We need 80,000 small hinge pieces a year, four for each robotic mower. They join the links that carry the cutter.

At each joint stand two plastic cheeks, 3.2 to 3.7 mm thick, which measure at most 32.3 mm over their outer faces. Their bores are 5.94 mm. Between them swings a link 24 mm wide. It has a plastic bush at each end of its eye, with a bore of 6.06 mm and 4 mm of length. The link swings about 12° up and 10° down, thousands of times a season.

When the shield strikes a root, the link pulls with up to 340 N, and a hit at the side puts up to 300 N of that on one bush. The air is damp but there are no water jets. The piece must turn only in the bushes, must not wander out, and must come out again for repair. It goes in from one side.

The bores fix the diameter at 6 mm: 0.06 mm tight in the cheeks, so the pin stands still, and free in the bushes, where it should turn.

One bush can pull with 300 N, about 4.2 mm from the middle of its cheek. That bends the pin with at most 300 x 4.2 = 1260 N mm, or 59 MPa, far below what 304 stainless steel stands. The same steel doesn't rust in damp air.

At 80,000 a year the pin is cold headed from wire. The head, 10 mm across and 2.2 mm high, stops it on one cheek. The cheeks measure at most 32.3 mm over their outer faces, so a groove for a 5 mm E-clip starts 32.5 mm below the head. The groove is rolled, 0.8 mm wide. The clip secures the pin if the press fit relaxes, and pulls off for repair. The pin is 36 mm long, and its tapered tip finds the tight bores.

CAD program (CadQuery, mm):

```python
"""Link pin."""

import cadquery as cq

LINK_W = 24
PIN_D = 6
CHEEK_IN = LINK_W / 2 + 0.2
CHEEK_T = 4


def headed_pin(d, length, head, high):
    """The (r, z) outline of a cold-headed pin whose head stands on z = 0."""
    return [(0, -length), (d / 2 - 0.4, -length), (d / 2, -length + 0.7), (d / 2, 0), (head / 2, 0), (head / 2, high - 0.5), (head / 2 - 0.5, high), (0, high)]


PIN_HEAD, CLIP, CLIP_GROOVE = (10, 2.2), (5, 11, 0.7), 0.8
PIN_GRIP = 2 * (CHEEK_IN + CHEEK_T) + 0.1
PIN_L = PIN_GRIP + 3.5

pin = (
    cq.Workplane("XZ")
    .polyline(headed_pin(PIN_D, PIN_L, *PIN_HEAD))
    .close()
    .revolve(360, (0, 0), (0, 1))
)
groove = (
    cq.Workplane("XY", origin=(0, 0, -PIN_GRIP))
    .circle(CLIP[0] / 2 + 2)
    .circle(CLIP[0] / 2)
    .extrude(-CLIP_GROOVE)
)

result = pin.cut(groove)
```
